Cover for the outer arm of a table-top robot, over motors, belts and boards. 800 a year; the budget allows one large tool for it.

x runs from the elbow axis toward the tool shaft at x = 225; z is up from the frame's edge.

- The edge's outline: R64 round the elbow, R55 round the shaft, joined by tangents. A lip inside it, R59.8 and R50.1 round the same axes, is 10 mm high, with M3 threads at x = 35 and 188 on both flanks, z = 5.
- A connector plate at z = 87.5 has M3 threads at (-13, -21) and (42, -32). Through the cover pass a 33 mm square socket at (14, -20), a 10 mm button at (43, -12), an 8 mm lamp at (-11, 6) and four 8 mm air unions at x = -31, y = ±6 and ±18.
- The tallest motor reaches z = 75 at x = 146.
- A 38 mm collar on the shaft, with a buffer under it, descends to z = 8. Round it a fixed housing ends at z = -2, with belts beyond.
- Fingers must not reach the belts. Flame-retardant; indoors.

The shape is large, closed on top and full of openings, so the one tool is well spent here. Flame-retardant ABS is moulded with a 3 mm wall.

Everything draws in one direction. The flanks lean inward, and the openings in the crown have 1.5°. The four side holes would need slides in the tool, so they are drilled afterwards.

The crown curves both ways. It peaks 100 mm above the edge over the connector plate and falls toward the shaft, following what lies beneath.

Round the shaft a sleeve hangs down inside. Its 45 mm bore leaves 3.5 mm round the passing collar. It ends at z = 4, only 6 mm above the fixed housing, too narrow for a finger to reach the belts.

Four inner pads come within 0.3 mm of the lip, so the side screws clamp without bending the wall. Two bosses stand on the connector plate and take the top screws.

The part in CadQuery (millimetres):

```python
"""Hood. Here the frame's edge lies at z = 84 (SEAM), so every z is 84 more than in the brief."""

import math
import cadquery as cq

CLEAR = {2.5: 2.7, 3: 3.4, 4: 4.5, 5: 5.5, 6: 6.6}  # ISO 273


def polar(r, angle, centre=(0, 0)):
    return (centre[0] + r * math.cos(math.radians(angle)), centre[1] + r * math.sin(math.radians(angle)))


OUTER_L = 225
NOSE = (OUTER_L, 0)
CAP_TOP = 115
USER_SOCKET = (33.3, 27, 28.6, 27)  # flange, hole pitch, barrel, rear shell: MIL-DTL-26482 shell 18, on the connector plate
AIR_D = 8
SHEET_T = 1.5
SEAM = 84
LIP = (0, 59.8, OUTER_L, 50.1)
HOOD_WALL, HOOD_EDGE = 3, 12
HOOD = [(SEAM, 0, 64, OUTER_L, 55), (137, 4, 61, OUTER_L, 44), (190, 15, 55, OUTER_L, 22)]
CROWN = [(-70, 165), (0, 182), (45, 184), (95, 181), (145, 171), (190, 157), (225, 145), (290, 118)]  # (x, z) along the hood's ridge
CROWN_FALL = (70, 8)  # so far out, the crown lies so much lower
WELL_D, WELL_Z, WELL_HOLE = 52, 138, 46
GUARD_Z, GUARD_BORE, GUARD_D = 88, 45, 49  # a sleeve under the well keeps fingers and grease off the belts
HOOD_SCREW_X, HOOD_SCREW_Z, HOOD_PAD_D = (35, 188), SEAM + 5, 40
POST_L = 55
TOP_DECK = CAP_TOP + POST_L + SHEET_T
LOW_DECK = TOP_DECK - 13
TOP_SOCKET, BUTTON_AT, LAMP_AT = (14, -20), (43, -12), (-11, 6)
BUTTON_D, LAMP_D = 8, 6  # their threads; above the plate their bodies are 2 larger
TOP_AIR = [(-31, y) for y in (-18, -6, 6, 18)]
TOP_SCREWS, TOP_SCREW_SEAT = [(-13, -21), (42, -32)], TOP_DECK + 4


def turned(outline, at=(0, 0)):
    """A solid turned about the upright axis at a point, from (diameter, z) pairs."""
    return cq.Workplane("XZ", origin=(*at, 0)).polyline([(d / 2, z) for d, z in outline]).close().revolve()


def cone(d, z0, z1, at=(0, 0), draft=2):
    """A boss or pocket of diameter d at z1, that widens toward z0."""
    wide = d + 2 * abs(z1 - z0) * math.tan(math.radians(draft))
    return turned([(0, z0), (wide, z0), (d, z1), (0, z1)], at)


def egg(z, rear_x, rear_r, nose_x, nose_r):
    """A link's plan at height z: two round ends and their tangents."""
    lean = math.degrees(math.acos((rear_r - nose_r) / (nose_x - rear_x)))
    rear, nose = ([polar(r, a, (x, 0)) for a in (lean, -lean)] for x, r in ((rear_x, rear_r), (nose_x, nose_r)))
    return (
        cq.Workplane("XY", origin=(0, 0, z))
        .moveTo(*rear[0])
        .threePointArc((rear_x - rear_r, 0), rear[1])
        .lineTo(*nose[1])
        .threePointArc((nose_x + nose_r, 0), nose[0])
        .close()
        .val()
    )


def flank(row, x, side):
    """The point at x on the straight flank of a plan, and the way out there."""
    z, rear_x, rear_r, nose_x, nose_r = row
    sine = (rear_r - nose_r) / (nose_x - rear_x)
    cosine = math.sqrt(1 - sine * sine)
    return (x, side * (rear_r - (x - rear_x) * sine) / cosine, z), (sine, side * cosine, 0)


def hood_body(inset):
    """The hood as a solid, so far inside its skin: leaning flanks under a crown that is curved both ways."""
    out, fall = CROWN_FALL
    flanks = cq.Solid.makeLoft(
        [egg(z, rear_x, rear_r - inset, nose_x, nose_r - inset) for z, rear_x, rear_r, nose_x, nose_r in HOOD]
    )
    ridges = [
        cq.Workplane("XZ", origin=(0, y, 0))
        .spline([(x, z - drop - inset) for x, z in CROWN])
        .lineTo(CROWN[-1][0], SEAM - 10)
        .lineTo(CROWN[0][0], SEAM - 10)
        .close()
        .val()
        for y, drop in ((out, fall), (0, 0), (-out, fall))
    ]
    body = cq.Workplane(obj=flanks).intersect(cq.Workplane(obj=cq.Solid.makeLoft(ridges)))
    return body.faces(">Z").edges().fillet(HOOD_EDGE - inset)


def hood_skin():
    """The hood's outside, with the quill's well and every opening in the crown."""
    top = HOOD[-1][0]
    skin = hood_body(0)
    skin = skin.cut(cone(WELL_D, top, WELL_Z, NOSE, 32))
    skin = skin.cut(
        turned([(0, GUARD_Z), (GUARD_BORE, GUARD_Z), (WELL_HOLE, WELL_Z - HOOD_WALL), (WELL_HOLE, WELL_Z), (0, WELL_Z)], NOSE)
    )
    for d, spots in ((AIR_D + 1.4, TOP_AIR), (BUTTON_D + 3.4, [BUTTON_AT]), (LAMP_D + 3.4, [LAMP_AT])):
        for spot in spots:
            skin = skin.cut(cone(d, top, LOW_DECK + 5, spot, 1.5))
    for spot in TOP_SCREWS:
        skin = skin.cut(cone(6.5, top, TOP_SCREW_SEAT, spot, 1.5))
        skin = skin.cut(
            cq.Workplane("XY", origin=(*spot, TOP_DECK - 1)).circle(CLEAR[3] / 2).extrude(TOP_SCREW_SEAT - TOP_DECK + 1)
        )
    low, high = (
        cq.Sketch().rect(USER_SOCKET[0] + more, USER_SOCKET[0] + more).vertices().fillet(3) for more in (1.6, 2.6)
    )
    socket = (
        cq.Workplane("XY", origin=(*TOP_SOCKET, TOP_DECK))
        .placeSketch(low, high.moved(cq.Location((0, 0, top - TOP_DECK))))
        .loft()
    )
    return skin.cut(socket)


def hood_room():
    """The hood's inside, round the well, its sleeve, the two screw bosses and the pads that the side screws clamp"""
    room = hood_body(HOOD_WALL)
    room = room.cut(cone(WELL_D + 3, HOOD[-1][0], WELL_Z - HOOD_WALL, NOSE, 32))
    room = room.cut(cone(GUARD_D, WELL_Z, GUARD_Z, NOSE, 1))
    for spot in TOP_SCREWS:
        room = room.cut(cone(10, HOOD[-1][0], TOP_DECK, spot, 1.5))
    for x in HOOD_SCREW_X:
        for side in (-1, 1):
            spot, out = flank((0, *LIP), x, side)
            reach = HOOD_PAD_D / 2 + 0.3
            at = (spot[0] + out[0] * reach, spot[1] + out[1] * reach)
            room = room.cut(cone(HOOD_PAD_D, SEAM + 35, SEAM - 1, at, 0.7))
    return room


hood = hood_skin().cut(hood_room())

# the holes for the hood's four side screws
for side in (-1, 1):
    for x in HOOD_SCREW_X:
        spot, out = flank((HOOD_SCREW_Z, *HOOD[0][1:]), x, side)
        hood = hood.cut(cq.Workplane(cq.Plane(origin=spot, normal=out)).circle(CLEAR[3] / 2).extrude(-(HOOD_WALL + 2)))

result = hood
```
